A caster beam rocks under a cart's frame to follow the floor. It needs an end stop under each main girder.

Datum: the lower edges of the girder's two webs (z = 0), midway between them (x = 0, outboard positive).
- The webs are 14 thick, their outer faces at x = ±128.
- Two cross members limit the space along the girder to 250 mm.
- The beam's pivot lies at x = -620, z = -104. Its upper edges are two plate edges, each 25 mm thick, which lie at z = -31 when level.
- The beam must be free to rock at least 1° each way, and must be stopped before 2°.
- If one caster hangs over a hole, the beam presses on the stop with up to 150 kN. This is rare.

Two per cart, 80 a year.

Contact begins at the stop's outboard edge, so thickness and width together set the angle. A 14 mm plate leaves 17 mm above the level beam. With the edge at x = 136, 756 mm from the pivot, the beam stops at 1.29°, inside the 1 to 2° asked for.

The plate is 272 mm wide, which gives an 8 mm ledge outside each web for the fillet weld. It is 248 mm long, with 1 mm of play to each cross member. It also closes the girder's box at this place.

The force arrives close to the outer web and goes up into it. In the rare full-load case the 8 mm ledge can be dented by the beam's edges. The contact then moves in under the web, which carries it. I accept that mark and avoid a thicker, separate block. S235, laser cut, no holes.

The part in CadQuery (millimetres):

```python
"""Rock stop. Its lower face is z = 0 here; its top, at z = 14, meets the webs' lower edges, the brief's z = 0."""

import cadquery as cq

FIT = 1  # gap between the plate's end and each cross member
PLATE = 14
GIRDER_W = 256
ROCK_STOP_W = GIRDER_W + 16
PIVOT_GAP = 250


def make_rock_stop():
    return cq.Workplane("XY").rect(ROCK_STOP_W, PIVOT_GAP - 2 * FIT).extrude(PLATE)


result = make_rock_stop()
```
